The driver of a vacuum lifting machine needs two vacuum gauges, a lamp and a second release button in view and within reach. They are to sit on a small panel that stands out from the flat outer face of a vertical 6 mm steel plate, tilted 45° toward the driver. Each gauge has a 40 mm dial and a G1/4 stem 12 mm long, which must still screw into a hose elbow behind the panel. Lamp and button fit standard 22 mm panel holes; their heads are 29 and 32 mm across. The button is pressed with up to 100 N, by a gloved hand. Dust and rain are normal. One per machine, 100 a year.

The side plate is flat, so the panel can be a flat strip welded to it along one long edge: no bracket and no screws. It is laser-cut from 3 mm mild steel and coated with the frame. The thickness leaves 9 mm of each gauge's stem for its elbow.

The strip is 64 x 184 mm. From its middle, the gauges sit at +14 and +64 mm in 13.5 mm holes, the lamp at -32 and the button at -70 in 22.5 mm holes. That leaves 10 mm between the dials and 7.5 between lamp and button. The button is at the end, away from the glass dials.

A 100 N press acts 32 mm from the weld, but only 22 mm from the strip's end, so the whole length doesn't share it. Spread at 45°, it reaches 54 mm of the weld. Over the 81 mm³ there, that is 40 MPa, and mild steel yields at 235. The two free corners are rounded to 12 mm.

CAD program (CadQuery, mm):

```python
"""Gauge panel. Stands on the steel side plate, welded along x = -32, and faces the driver, with both gauges, the grip lamp and the second release button; z = 0 is its face"""

import cadquery as cq

PANEL_W = 64
PANEL_L = 184
PANEL_T = 3
RELEASE_Y = -70
LAMP_Y = -32
GAUGE_Y = (14, 64)
PANEL_THREAD = 22


result = (
    cq.Workplane("XY")
    .rect(PANEL_W, PANEL_L)
    .extrude(-PANEL_T)
    .edges("|Z and >X")
    .fillet(12)
    .cut(
        cq.Workplane("XY")
        .pushPoints([(0, along) for along in GAUGE_Y])
        .circle(13.5 / 2)
        .extrude(-PANEL_T)
    )
    .cut(
        cq.Workplane("XY")
        .pushPoints([(0, RELEASE_Y), (0, LAMP_Y)])
        .circle((PANEL_THREAD + 0.5) / 2)  # IEC 60947-5-1
        .extrude(-PANEL_T)
    )
)
```
